A gas analyzer needs one vacuum-tight body, 200 a year, joining screw-in valves, metering needles and tube ports at up to 1.33 bar and 70 °C. From the centre of its underside, 16 valves stand at x = ±12, ±36, ±60 and ±84, in rows at y = −29 and 19, on a face at z = 29; two more stand on the ends (y = 28, z = 15) and two on the rear (x = ±84, z = 15). Each takes M16 × 0.75 to a sealing floor 6 mm deep, an 11 mm ring room to 12.5 and a 7 mm socket to 16. Eight needles share the rows' x, at y = −5, z = 16, in M12 × 0.75 to 6 mm and a 7 mm chamber to 11. Each front port feeds its front valve, whose socket shares a channel with its needle and rear valve; the rear valves' ring rooms share one gallery, the needles' outlets another.

The front ports take M8 × 0.75 fittings for 1/8 inch tube, at the rows' x and z = 21; a ninth stands on top at x = −81, y = 37.5. Two KF16 stubs screw into the rear at z = 15, in M14 × 0.75 to 14.5 mm: the gauge's at x = −36, the pump's at x = 36. A ninth needle stands between them at x = 0, 12 mm inside the rear face. The rear valves' gallery is open to the gauge. Valve 17, on the left end, admits the needles' gas to it; 18, at the rear left, opens it to the top port; 19, at the rear right, pumps it slowly through needle 9; and 20, on the right end, pumps it fast. Ten M5 bolts pass through to the chassis, at y = −42.5 (x = 0, ±24, ±48 and ±72) and y = 42.5 (x = −24, 24 and 72). A 3 mm temperature probe sits 17 mm deep at x = −24, y = 19.

Threads and seal floors that are opened in service, and hard vacuum, point to 316L: milled, gun drilled, then electropolished. Straight drillings make every passage.

The needles' face lies in a trough 14 mm deep, so their chambers span z = 5 to 10. A 3.5 mm channel at z = 7 crosses each chamber and ends under the rear valve.

The rear valves' gallery is 6 mm, for pumping. Its axis runs 7 mm beside theirs, so it cuts 1.5 mm into each 11 mm ring room and needs no level of its own. That leaves 1.5 mm of wall to the trough. The needles' gallery is 2.5 mm at z = 2.8, with 0.95 mm of wall below the chambers and 1.55 mm above the underside.

Channel mouths are tapped for removable plugs, to allow flushing. Ten other mouths have shallow seats for welded discs. The result is 210 × 95 × 30 mm.

The model, in FreeCAD:

```python
"""Block."""

from math import radians, tan
import FreeCAD as App
import Part
from FreeCAD import Vector

LENGTH, WIDTH, HEIGHT, CORNER_R, EDGE_R = 210, 95, 30, 3, 1
CHANNELS, PITCH, TROUGH_Y, ROW_OFFSET = 8, 24, -5, 24
FIELD_L, FIELD_W, FIELD_R, SINK, SPOT_D = 194, 68, 10, 1, 21  # every valve stands SINK under its face
TROUGH_W, TROUGH_DEPTH, TROUGH_R = 25, 14, 3.5
BOLT_D, BOLT_Y = 5.8, 42.5  # clearance for M5, ISO 273; the chassis ends at the rear face, to leave room for the KF clamps
END_VALVE_Y, TOP_PORT_X, TOP_PORT_Y, SIDE_Z, PORT_Z, CROSS_Z = 28, -81, 37.5, 15, 21, 7
GALLERY_D, CHANNEL_D, METERED_D, SUMP_D, OVERRUN = 6, 3.5, 2.5, 9, 0.4
GRAZE, DOSING_Z, METERED_Z, SUMP_X = 7, 18.5, 2.8, 92.8  # a gallery GRAZE off a valve's axis opens into its ring room
GUN, POINT = 7.8, 0.3  # passages over GUN diameters deep are gun drilled, and end in a point POINT diameters long
WELL_D, WELL_DEPTH = 19, 12  # socket room round the rear needle
PROBE_HOLE = 3.2
PROBE_DEPTH = 17
TAP_SHORT = 1.2
TAP_STOCK = 0.7
BREAK = 0.3
CONE = tan(radians(30))  # lead-ins and ferrule seats
FOOT_D = 16
POCKET = 6
ROOM_D, ROOM_DEPTH, LEAD_IN, SOCKET_DEPTH, REAM_STOCK = 11, 12.5, 0.4, 16, 0.2  # ring room and the seat's socket
CAGE_D = 8.6
SLEEVE_BORE = 7
BONNET_FOOT = 12
CHAMBER_D = 7
CHAMBER = 11
PORT_D, PORT_DEPTH, TUBE_BORE, TUBE_STOP, PORT_BORE = 8, 6.5, 3.3, 10, 2.4  # compression fitting for 1/8 inch tube
CONE_D = 5.3
FLANGE_FOOT, FLANGE_DEPTH, KF_BORE = 14, 14.5, 7.5  # tightened to 12 Nm with thread lock
PLUG_HEAD_D = 12
PLUG_D = 10
PLUG_DEPTH = 11
PLUG_HEAD_H = 2
DISC_D = {METERED_D: 3.5, GALLERY_D: 10, SUMP_D: 10}
DISC_T = 1
XS = [(i - (CHANNELS - 1) / 2) * PITCH for i in range(CHANNELS)]
FRONT_ROW, REAR_ROW = TROUGH_Y - ROW_OFFSET, TROUGH_Y + ROW_OFFSET
GAUGE_X, PUMP_X, DOSING_Y, ROOM_IN = XS[2], XS[-3], REAR_ROW - GRAZE, SINK + (POCKET + ROOM_DEPTH) / 2
LINK_X, SLOW_Y, CHAMBER_Y = ROOM_IN - LENGTH / 2, WIDTH / 2 - ROOM_IN, WIDTH / 2 - WELL_DEPTH - (POCKET + CHAMBER) / 2
BOLTS = [(x + PITCH / 2, -BOLT_Y) for x in XS[:-1]] + [(x + PITCH / 2, BOLT_Y) for x in XS[2::2]]
TOP, BOTTOM, FRONT, REAR, LEFT, RIGHT = (0, 0, 1), (0, 0, -1), (0, -1, 0), (0, 1, 0), (-1, 0, 0), (1, 0, 0)


def on(side, u, v, sunk=0):
    """A place on a side of the block, z outward; u and v are the two coordinates that run along that side."""
    origin = {TOP: (u, v, HEIGHT), BOTTOM: (u, v, 0), FRONT: (u, -WIDTH / 2, v), REAR: (u, WIDTH / 2, v),
              LEFT: (-LENGTH / 2, u, v), RIGHT: (LENGTH / 2, u, v)}[side]
    z_dir = Vector(*side)
    # x runs diagonally across the side, so that no seam lies where two drillings cross
    return App.Placement(Vector(*origin) - z_dir * sunk, App.Rotation(Vector(1, 1, 1), Vector(), z_dir, "ZXY"))


VALVES = [on(TOP, x, y, SINK) for y in (FRONT_ROW, REAR_ROW) for x in XS] + [
    on(side, u, SIDE_Z, SINK)
    for side, u in ((LEFT, END_VALVE_Y), (REAR, XS[0]), (REAR, XS[-1]), (RIGHT, END_VALVE_Y))]
NEEDLES = [on(TOP, x, TROUGH_Y, TROUGH_DEPTH) for x in XS] + [on(REAR, 0, SIDE_Z, WELL_DEPTH)]
PORTS = [on(FRONT, x, PORT_Z) for x in XS] + [on(TOP, TOP_PORT_X, TOP_PORT_Y)]
FLANGES = [on(REAR, x, SIDE_Z) for x in (GAUGE_X, PUMP_X)]
PLUGS = [on(FRONT, x, CROSS_Z) for x in XS]
PROBE = on(TOP, -PITCH, REAR_ROW, SINK)  # beside the middle of the dosing volume


def drilling(mouth, d, to):
    """(mouth, diameter, depth) of a passage that runs just past the coordinate of the one that it meets."""
    z_dir = mouth.Rotation.multVec(Vector(0, 0, 1))
    return mouth, d, mouth.Base.dot(z_dir) - to * (z_dir.x + z_dir.y + z_dir.z) + OVERRUN


PASSAGES = [
    *[drilling(port, PORT_BORE, FRONT_ROW - CAGE_D / 2) for port in PORTS[:-1]],  # port to front valve
    *[drilling(on(TOP, x, y), CHANNEL_D, CROSS_Z) for y in (FRONT_ROW, REAR_ROW) for x in XS],  # both valves to the channel
    *[drilling(plug, CHANNEL_D, REAR_ROW) for plug in PLUGS],  # channels
    *[drilling(on(TOP, x, TROUGH_Y), METERED_D, METERED_Z) for x in XS],  # needle to metered gallery
    drilling(on(REAR, 0, SIDE_Z), METERED_D, DOSING_Y),  # dosing gallery to needle 9
    drilling(PORTS[-1], PORT_BORE, SIDE_Z),  # valve 18 to the top port
    drilling(on(LEFT, END_VALVE_Y, SIDE_Z), GALLERY_D, GAUGE_X),  # gauge line, from the seats of valves 17 and 18
    drilling(on(RIGHT, END_VALVE_Y, SIDE_Z), GALLERY_D, PUMP_X),  # pump line, from the seats of valves 20 and 19
    *[drilling(flange, KF_BORE, END_VALVE_Y) for flange in FLANGES],
]
WELDED = [
    drilling(on(RIGHT, DOSING_Y, DOSING_Z), GALLERY_D, XS[0] - GALLERY_D / 2),  # dosing gallery
    drilling(on(REAR, XS[1] - GRAZE + OVERRUN, DOSING_Z), GALLERY_D, DOSING_Y),  # from there to the gauge line
    drilling(on(BOTTOM, SUMP_X, REAR_ROW), SUMP_D, PORT_Z),  # and to valve 20
    drilling(on(RIGHT, TROUGH_Y, METERED_Z), METERED_D, LINK_X),  # metered gallery
    drilling(on(REAR, LINK_X, METERED_Z), METERED_D, TROUGH_Y), drilling(on(BOTTOM, LINK_X, END_VALVE_Y), METERED_D, SIDE_Z),  # on to valve 17
    drilling(on(BOTTOM, 0, CHAMBER_Y), METERED_D, SIDE_Z), drilling(on(REAR, 0, METERED_Z), METERED_D, CHAMBER_Y),  # from needle 9
    drilling(on(RIGHT, SLOW_Y, METERED_Z), METERED_D, 0), drilling(on(BOTTOM, XS[-1], SLOW_Y), METERED_D, SIDE_Z),  # on to valve 19
]
DISC_SEATS = [(mouth, DISC_D[d], DISC_T) for mouth, d, _ in WELDED]


def cone_l(d):
    """How far a ferrule's seat runs from its mouth to this diameter."""
    return (CONE_D - d) / 2 / CONE


def turned(points):
    """The solid that a half section of (radius, z) points sweeps round the z axis."""
    corners = [Vector(r, 0, z) for r, z in points]
    face = Part.Face(Part.makePolygon(corners + corners[:1]))
    return face.revolve(Vector(0, 0, 0), Vector(0, 0, 1), 360)


def section(line):
    """The solid between an outline and the z axis."""
    return turned([(0, line[0][1]), *[(d / 2, z) for d, z in line], (0, line[-1][1])])


def tapped(d, depth):
    """Outline of a flat-floored hole with a fine thread."""
    return [(d - TAP_STOCK, -depth), (d - TAP_STOCK, TAP_SHORT - depth), (d, TAP_SHORT - depth), (d, SINK)]


def drilled(d, depth):
    """What a drill takes out."""
    return turned([(0, -depth - (POINT * d if depth > GUN * d else 0)), (d / 2, -depth), (d / 2, 0), (0, 0)])


def rounded_box(length, width, height, radius, y, z):
    """A box with rounded upright edges, centred on x = 0 and on y, standing on z."""
    box = Part.makeBox(length, width, height, Vector(-length / 2, y - width / 2, z))
    return box.makeFillet(radius, [e for e in box.Edges if e.BoundBox.ZLength > height / 2])


def placed(shape, places):
    """A copy of the shape at each place."""
    return [shape.transformed(place.toMatrix()) for place in places]


pocket = [(SLEEVE_BORE - REAM_STOCK, -SOCKET_DEPTH - 1), (SLEEVE_BORE - REAM_STOCK, -SOCKET_DEPTH), (SLEEVE_BORE, -SOCKET_DEPTH),
          (SLEEVE_BORE, -ROOM_DEPTH - LEAD_IN / CONE), (SLEEVE_BORE + 2 * LEAD_IN, -ROOM_DEPTH), (ROOM_D, -ROOM_DEPTH), (ROOM_D, -POCKET)]
chamber = [(CHAMBER_D, -CHAMBER), (CHAMBER_D, -POCKET)]
port = [(TUBE_BORE, -TUBE_STOP), (TUBE_BORE, -PORT_DEPTH - cone_l(TUBE_BORE)), (CONE_D, -PORT_DEPTH)]
seats = [(places, section(line)) for places, line in (
    (VALVES, pocket + tapped(FOOT_D, POCKET)), (NEEDLES, chamber + tapped(BONNET_FOOT, POCKET)), (PORTS, port + tapped(PORT_D, PORT_DEPTH)),
    (FLANGES, tapped(FLANGE_FOOT, FLANGE_DEPTH)), (PLUGS, tapped(PLUG_D, PLUG_DEPTH)))]

block = rounded_box(LENGTH, WIDTH, HEIGHT, CORNER_R, 0, 0)
block = block.makeFillet(EDGE_R, [e for e in block.Edges if e.BoundBox.ZMin > HEIGHT - EDGE_R])
for width, radius, depth in ((FIELD_W, FIELD_R, SINK), (TROUGH_W, TROUGH_R, TROUGH_DEPTH)):
    block = block.cut(rounded_box(FIELD_L, width, depth, radius, TROUGH_Y, HEIGHT - depth))
block = block.removeSplitter()
block = block.cut(placed(Part.makeCylinder(SPOT_D / 2, SINK), VALVES[2 * CHANNELS:]))
block = block.cut(placed(Part.makeCylinder(WELL_D / 2, WELL_DEPTH), NEEDLES[-1:]))
block = block.cut(placed(drilled(PLUG_HEAD_D + BREAK, PLUG_HEAD_H + BREAK), PLUGS))
for places, seat in seats:
    block = block.cut(placed(seat, places))
block = block.cut([Part.makeCylinder(BOLT_D / 2, HEIGHT, Vector(x, y, 0)) for x, y in BOLTS])
for holes in (PASSAGES, WELDED, [*DISC_SEATS, (PROBE, PROBE_HOLE, PROBE_DEPTH)]):
    block = block.cut([drilled(d, depth).transformed(mouth.toMatrix()) for mouth, d, depth in holes])

result = block
Part.show(result)
```
